- Seals the rear cover of a robot's elbow housing, behind which three motors and their plugs sit.
- Datum: centre of the lower left corner radius, in mm.
- Joint outline: four corners of 28 mm radius about (0, 0), (189, 4), (189, 148) and (0, 152), joined by straight lines.
- The housing's wall is 6.5 mm wide at the joint, the cover's rim 4 mm. At each screw the housing has a boss of 6 mm radius and the cover an ear of 9 mm radius, both run out to the wall.
- M5 screws at (-12, -12), (130, -15), (201, -8), (201, 160), (130, 167), (-12, 164), (-19, 52) and (208, 52).
- Both faces are milled. The cover comes off for each motor repair.
- IP67, hosing, traces of gear oil.
- Quantity: 1,500 a year, plus spares.

The screws stand inside the wall's line, with centres 9 mm or more from the outline, so a plain band would leave their holes open toward the motors. The gasket is a 6.7 mm band with an ear of 8 mm radius at each screw, which keeps 5 mm of rubber round each 5.5 mm hole. On the motors' side the housing's boss, of 6 mm radius, presses 3.25 mm of that. Water that creeps along a screw then meets rubber before it gets in.

The band covers the 6.5 mm wall except at its outer edge, which is set back 0.3 mm so that the loose sheet doesn't catch as the cover goes on. Once pressed, the edge does show: rubber keeps its volume, so a 4 mm strip that loses 0.2 mm of its thickness swells about 0.5 mm to each side, and stands about 0.2 mm proud.

The sheet is 1 mm thick and is pressed to 0.8 mm. That takes up what two milled faces leave, without squeezing the rubber out from under a 4 mm rim.

NBR stands the oil. A steel-rule die cuts outline and holes in one stroke. The two side screws lie off the middle, so the gasket fits only one way round.

CAD program (CadQuery, mm):

```python
"""Elbow gasket, flat on z = 0. The brief's datum, the centre of the lower left corner radius, lies at (-72, 48) here."""

import math
import cadquery as cq

GASKET = 1
CLEAR = {3: 3.4, 4: 4.5, 5: 5.5, 6: 6.6, 8: 9, 10: 11, 12: 13.5, 16: 18, 20: 24}


def polar(radius, degrees, centre=(0, 0)):
    return centre[0] + radius * math.cos(math.radians(degrees)), centre[1] + radius * math.sin(math.radians(degrees))


def belt(circles, less=0):
    """The outline round circles (u, v, r), counter-clockwise; a negative r is a hollow curve. less moves it inward."""
    circles = [(u, v, r - less) for u, v, r in circles]
    pairs = list(zip(circles, circles[1:] + circles[:1]))
    normals = [math.degrees(math.atan2(b[1] - a[1], b[0] - a[0]) - math.acos((a[2] - b[2]) / math.dist(a[:2], b[:2]))) for a, b in pairs]
    wire = cq.Workplane("XY").moveTo(*polar(circles[-1][2], normals[-1], circles[-1]))
    for k, a in enumerate(circles):
        sweep_by = (normals[k] - normals[k - 1]) % 360 - 360 * (a[2] < 0)
        start, middle, end = (polar(a[2], normals[k - 1] + part * sweep_by, a) for part in (0, 0.5, 1))
        wire = wire.lineTo(*start).threePointArc(middle, end)
    return wire.close()


REAR_OUTLINE = [(-72, 48, 28), (117, 52, 28), (117, 196, 28), (-72, 200, 28)]
REAR_SCREWS = [(-84, 36), (58, 33), (129, 40), (129, 208), (58, 215), (-84, 212), (-91, 100), (136, 100)]
outline = REAR_OUTLINE
width = 7
spots = REAR_SCREWS
ear = 8
hole = CLEAR[5]
thickness = GASKET

ears = cq.Workplane("XY").pushPoints(spots).circle(ear).extrude(thickness)
holes = cq.Workplane("XY").pushPoints(spots).circle(hole / 2).extrude(thickness)

gasket = (
    belt(outline).extrude(thickness)
    .cut(belt(outline, width).extrude(thickness))
    .union(ears)
    .cut(holes)
    .intersect(belt(outline, 0.3).extrude(thickness))
)

result = gasket
```
